Please design the adapter that stands between a robot arm's foot and a bench. Take the centre of its top face as datum.

The foot sits on top. Four M10 bolts come from above at x, y ±80 mm and reach 14 mm below the face. Two 6 mm pins at x 0, y ±86 locate the foot; they are bonded in 10 mm deep and stand 6 mm proud. The bench is drilled for M8 screws from below at x, y ±105.

The worst load is 600 N m of overturning with the shoulder drive at its peak, plus 395 N m about the vertical. The bench has a clear patch 280 mm square. Keep the piece under 5 kg. Indoors, dry dust. We need 1,200 a year.

Two bolt patterns, one from each side, make this a plain thick plate. Aluminium 6061 at 250 × 250 × 20 mm weighs 3.4 kg; steel of that size would weigh 9.8 kg and miss the limit. The outline is laser-cut, and threads and pin holes are then made in a jig.

- The 20 mm thickness takes the M10 bolts' full 14 mm, with threads cut right through. The M8 threads are 12 mm deep from below and blind, so the top stays closed over them.
- The 250 mm side leaves 20 mm from the M8 centres to the edge.
- Overturning pulls each M10 with about 600 / (2 × 0.16) = 1.9 kN and each M8 with 600 / (2 × 0.21) = 1.4 kN, both light for these threads.
- The pin holes are reamed through at 6.02 mm, which leaves room for the bonding compound.

CAD program (FreeCAD, mm):

```python
"""Mounting plate. The origin is the centre of its underside; the datum, the centre of its top face, lies at z = 20."""

import math
import FreeCAD as App
import Part
from FreeCAD import Vector

BOND = 0.02  # a bonded pin's hole is reamed so much over
PITCH = {3: 0.5, 4: 0.7, 5: 0.8, 6: 1.0, 8: 1.25, 10: 1.5}  # metric threads


def corners(x, y):
    return [(x, y), (-x, y), (-x, -y), (x, -y)]


MOUNT, MOUNT_T, MOUNT_CORNER = 250, 20, 5
BENCH_HOLES = corners(105, 105)  # M8 from below
FOOT_HOLES = corners(80, 80)
FOOT_DOWELS, FOOT_DOWEL = [(0, 86), (0, -86)], 6


def drum(d, z0, z1, xy=(0, 0), end_d=None):
    """A cylinder, or a cone if it ends on another diameter."""
    foot, way = Vector(*xy, z0), Vector(0, 0, z1 - z0)
    if end_d is None:
        return Part.makeCylinder(d / 2, abs(z1 - z0), foot, way)
    return Part.makeCone(d / 2, end_d / 2, abs(z1 - z0), foot, way)


def drilled(d, z0, z1, xy):
    """A drilled hole with its 140 degree point."""
    tip = z1 + math.copysign(d / 2 * math.tan(math.radians(20)), z1 - z0)
    return drum(d, z0, z1, xy).fuse(drum(d, z1, tip, xy, end_d=0))


def tap(solid, size, z0, z1, points):
    deeper = z1 + math.copysign(2 * PITCH[size], z1 - z0)
    for p in points:
        solid = solid.cut(drum(size, z0, z1, p))
        solid = solid.cut(drilled(round(size - PITCH[size], 1), z0, deeper, p))
    return solid


def ream(solid, d, z0, z1, points):
    """A reamed hole right through the plate."""
    return solid.cut([drum(d, z0, z1, p) for p in points])


plate = Part.makeBox(MOUNT, MOUNT, MOUNT_T, Vector(-MOUNT / 2, -MOUNT / 2, 0))
plate = plate.makeFillet(MOUNT_CORNER, [e for e in plate.Edges if e.BoundBox.ZLength > MOUNT_T / 2])
plate = tap(plate, 10, MOUNT_T, -3, FOOT_HOLES)
plate = ream(plate, FOOT_DOWEL + BOND, MOUNT_T, -1, FOOT_DOWELS)
plate = tap(plate, 8, 0, 12, BENCH_HOLES)

result = plate.removeSplitter()
Part.show(result)
```
